A servo motor's position sensor sits on its rear end and needs a lid that keeps hose water out and carries the signal socket. Heights are from the motor's rear seat, on the shaft axis.

- Motor: spigot 65.96 mm across and 5 high, with an O-ring of 1.5 mm cord in it; four M3 threads at radius 40.5, at 45° to the vertical.
- Sensor: 50 mm across, with screw heads up to 23 high; its cable plug reaches 26 high, and five 0.9 mm leads must turn over above it.
- Signal socket: faces up, centred 20 high; plate 21 square, four M2.5 x 6 screws on a 15 mm square, 2 mm plate on a 0.4 mm gasket, barrel 12.4 across reaching 7 behind the plate.
- Not over 50 high. IP67, up to about 100 °C.
- Yearly need: 10,000.

A thin closed cup with a local pad suits pressure die casting in A380, drafted 1.5°. The body is 72 mm across at its mouth with walls of 3 to 3.5 mm, which the bore thins to 2.8 mm and its lead-in to 2.5 mm at the very edge. It stands 34 mm high, which leaves 5 mm over the plug for the leads.

The mouth is bored to 66 mm for the spigot. A 20° lead-in, 1.4 mm long, lets the O-ring enter without being cut. Four ears 5 mm thick take the M3 screws outside the seal, so their holes need no sealing.

The socket needs a flat face on a round wall. A pad is cast on and milled 38.3 mm from the axis, with a 13 mm hole for the barrel. Its M2.5 threads are blind: the holes are about 5.4 mm deep and leave over 1 mm of metal, so no water follows the screws in.

The model, in CadQuery:

```python
"""Encoder cover. Z runs along the shaft axis to the rear, with the motor's rear seat at z = 157; Y points up."""

from math import cos, radians, sin, tan
import cadquery as cq

STOCK = 0.6
ROOT = 0.4
PITCH = {2.5: 0.45, 3: 0.5, 4: 0.7, 5: 0.8, 8: 1.25}
CLEARANCE = {2.5: 2.9, 3: 3.4, 4: 4.5, 5: 5.5}
FLANGE_DIAGONAL = 165
SEAL_LEAD, SEAL_ANGLE = 1.4, 20  # lead-in of the bores that O-rings enter
COVER_Z = 157
FLOOR_Z = 162
EAR_CIRCLE_R = 40.5
EAR_R = 4.5
LENGTH, COVER_R, COVER_WALL, COVER_BORE_R, COVER_EAR_T, COVER_DRAFT = 191, 36, 3, 33, 5, 1.5
PAD_W, PAD_Y, SIGNAL_Z, SIGNAL_HOLE, SIGNAL_TAP = 24, 38.3, 177, 13, 4.3
SIGNAL_HOLES = 15


def polar(r, angle):
    return r * cos(radians(angle)), r * sin(radians(angle))


def lean(height, angle):
    return height * tan(radians(angle))


def corners(across, along=None):
    return [(i * across / 2, j * (along or across) / 2) for i, j in ((1, 1), (-1, 1), (-1, -1), (1, -1))]


def round_piece(points):
    """A round piece about Z, from half of its section through corners (r, z)."""
    return cq.Workplane("XZ").polyline(points).close().revolve(360, (0, 0, 0), (0, 1, 0))


def drill_depth(thread, depth):
    return depth + 1.5 * PITCH[thread] + 0.1


def tapped(thread, depth):
    """A blind tapped hole that runs from the origin along +Z."""
    core, deep = (thread - PITCH[thread]) / 2, drill_depth(thread, depth)
    return round_piece([(0, 0), (thread / 2, 0), (thread / 2, depth), (core, depth), (core, deep), (0, deep + lean(core, 20))])


def from_front(z):
    return cq.Workplane("XY", origin=(0, 0, z))


def from_top(x, y, z):
    return cq.Workplane(cq.Plane((x, y, z), (1, 0, 0), (0, -1, 0)))


SEAL_MOUTH = lean(SEAL_LEAD, SEAL_ANGLE)
SWEEP_R = FLANGE_DIAGONAL / 2 + 2  # clear of every corner
EARS = [polar(EAR_CIRCLE_R, 45 + 90 * k) for k in range(4)]
COVER_PARTING, COVER_SEAT_END = COVER_Z - STOCK, FLOOR_Z + 0.5
COVER_ROOM_R = COVER_BORE_R - STOCK + 0.2


def encoder_cover_casting():
    height = LENGTH - COVER_PARTING
    narrow = lean(height, COVER_DRAFT)
    body = (
        round_piece([(0, COVER_PARTING), (COVER_R, COVER_PARTING), (COVER_R - narrow, LENGTH), (0, LENGTH)])
        .faces(">Z").edges().fillet(4)
    )
    ears = (
        from_front(COVER_PARTING)
        .polarArray(EAR_CIRCLE_R - EAR_R, 45, 360, 4)
        .slot2D(4 * EAR_R, 2 * EAR_R)
        .extrude(COVER_EAR_T + STOCK, taper=3)
    )
    # pad for the receptacle
    pad = (
        from_front(COVER_PARTING)
        .placeSketch(cq.Sketch().rect(PAD_W + 2 * narrow, 12).vertices().fillet(2))
        .extrude(height - 2, taper=COVER_DRAFT)
        .translate((0, PAD_Y + STOCK + narrow / 2 - 6, 0))
    )
    room = (
        round_piece([(0, COVER_PARTING), (COVER_ROOM_R, COVER_PARTING),
                     (COVER_ROOM_R - narrow, LENGTH - COVER_WALL), (0, LENGTH - COVER_WALL)])
        .faces(">Z").edges().fillet(2)
    )
    return body.union(ears).union(pad).cut(room)


seat = (
    round_piece([(0, COVER_PARTING), (SWEEP_R, COVER_PARTING), (SWEEP_R, COVER_Z), (COVER_BORE_R + SEAL_MOUTH, COVER_Z),
                 (COVER_BORE_R, COVER_Z + SEAL_LEAD), (COVER_BORE_R, COVER_SEAT_END), (0, COVER_SEAT_END)])
    .faces(">Z").edges().fillet(ROOT)
)
pad_facing = from_top(0, PAD_Y, SIGNAL_Z).rect(100, 100).extrude(-10)

cover = (
    encoder_cover_casting()
    .cut(seat)
    .cut(pad_facing)
    .cut(from_front(COVER_Z).pushPoints(EARS).circle(CLEARANCE[3] / 2).extrude(COVER_EAR_T + 1))
    .cut(from_top(0, PAD_Y, SIGNAL_Z).circle(SIGNAL_HOLE / 2).extrude(10))
)
# blind, so that no water follows the threads in
signal_tap = tapped(2.5, SIGNAL_TAP).rotate((0, 0, 0), (1, 0, 0), 90)
for x, z in corners(SIGNAL_HOLES):
    cover = cover.cut(signal_tap.translate((x, PAD_Y, SIGNAL_Z + z)))

result = cover
```
